The belt of a robot's flipper turns round a free-running pulley at the tip. Please design that pulley; four are needed a year.

The belt's inside must run at 39 mm radius. It is 66 mm wide, lined with nylon fabric, and has one row of studs along its middle, 8.4 mm across at the foot and 4 mm high, which have to pass freely and keep the belt on line. Two sealed ball bearings, 10 x 26 x 8 mm, carry the pulley on a fixed axle; their outer faces are 44 mm apart. Between the plates on either side there are 48 mm, but the ends of four M3 screws stand 1 mm out of each plate toward the pulley.

One tip can carry 181 N when the robot stands on two flippers, and the belt can pull up to 680 N lengthwise on the pulley. It turns at about 100 rpm in dust and wood chips. It sits at the end of a 300 mm arm that a motor has to lift, so weight counts.

Weight at the end of the arm and dry running against fabric both point to acetal, turned from bar and then drilled.

The pulley is 78 mm in diameter and 44 mm wide, which puts the bearings flush with its ends and leaves 2 mm to the plates and 1 mm to the ends of their screws. A groove 9 mm wide and 4.5 deep round the middle lets the studs pass and guides the belt by them. The rim's edges have 1 mm chamfers.

The bearing seats are bored to 25.92 mm, because plastic needs more press than metal, and each ends at a shoulder round the 22 mm bore.

Eight 16 mm holes at 24 mm radius take out much of the body. The webs between them are 2.4 mm thick but run the full width, so even one web under both loads in line, 861 N with the flipper pointing straight down, sees about 8 MPa. Below the groove 2.5 mm remain.

The model, in OpenSCAD:

```openscad
// Tip pulley.

$fn = 180;

LEAD_IN = 0.5;
PLASTIC_PRESS = 0.08;
TIP_R = 39;
STUD_GROOVE_W = 9;
STUD_GROOVE_H = 4.5;
TIP_BEARING = [10, 26, 8];  // 6000
TIP_PULLEY_W = 44;
TIP_PULLEY_BORE = 22;
TIP_PULLEY_HOLE_D = 16;
TIP_PULLEY_HOLE_R = 24;
RIM_CHAMFER = 1;

eps = 0.01;

module tip_pulley_blank() {
    half = TIP_PULLEY_W / 2;
    floor_z = half - TIP_BEARING[2];
    bore_r = TIP_PULLEY_BORE / 2;
    seat_r = (TIP_BEARING[1] - PLASTIC_PRESS) / 2;
    groove_r = TIP_R - STUD_GROOVE_H;

    rotate_extrude()
        polygon([
            [bore_r, -floor_z],
            [seat_r, -floor_z],
            [seat_r, -half + LEAD_IN],
            [seat_r + LEAD_IN, -half],
            [TIP_R - RIM_CHAMFER, -half],
            [TIP_R, -half + RIM_CHAMFER],
            [TIP_R, -STUD_GROOVE_W / 2],
            [groove_r, -STUD_GROOVE_W / 2],
            [groove_r, STUD_GROOVE_W / 2],
            [TIP_R, STUD_GROOVE_W / 2],
            [TIP_R, half - RIM_CHAMFER],
            [TIP_R - RIM_CHAMFER, half],
            [seat_r + LEAD_IN, half],
            [seat_r, half - LEAD_IN],
            [seat_r, floor_z],
            [bore_r, floor_z]
        ]);
}

module tip_pulley() {
    difference() {
        tip_pulley_blank();
        for (a = [0:45:315])
            rotate([0, 0, a])
                translate([TIP_PULLEY_HOLE_R, 0, 0])
                    cylinder(d = TIP_PULLEY_HOLE_D, h = TIP_PULLEY_W + 2 * eps, center = true);
    }
}

tip_pulley();
```
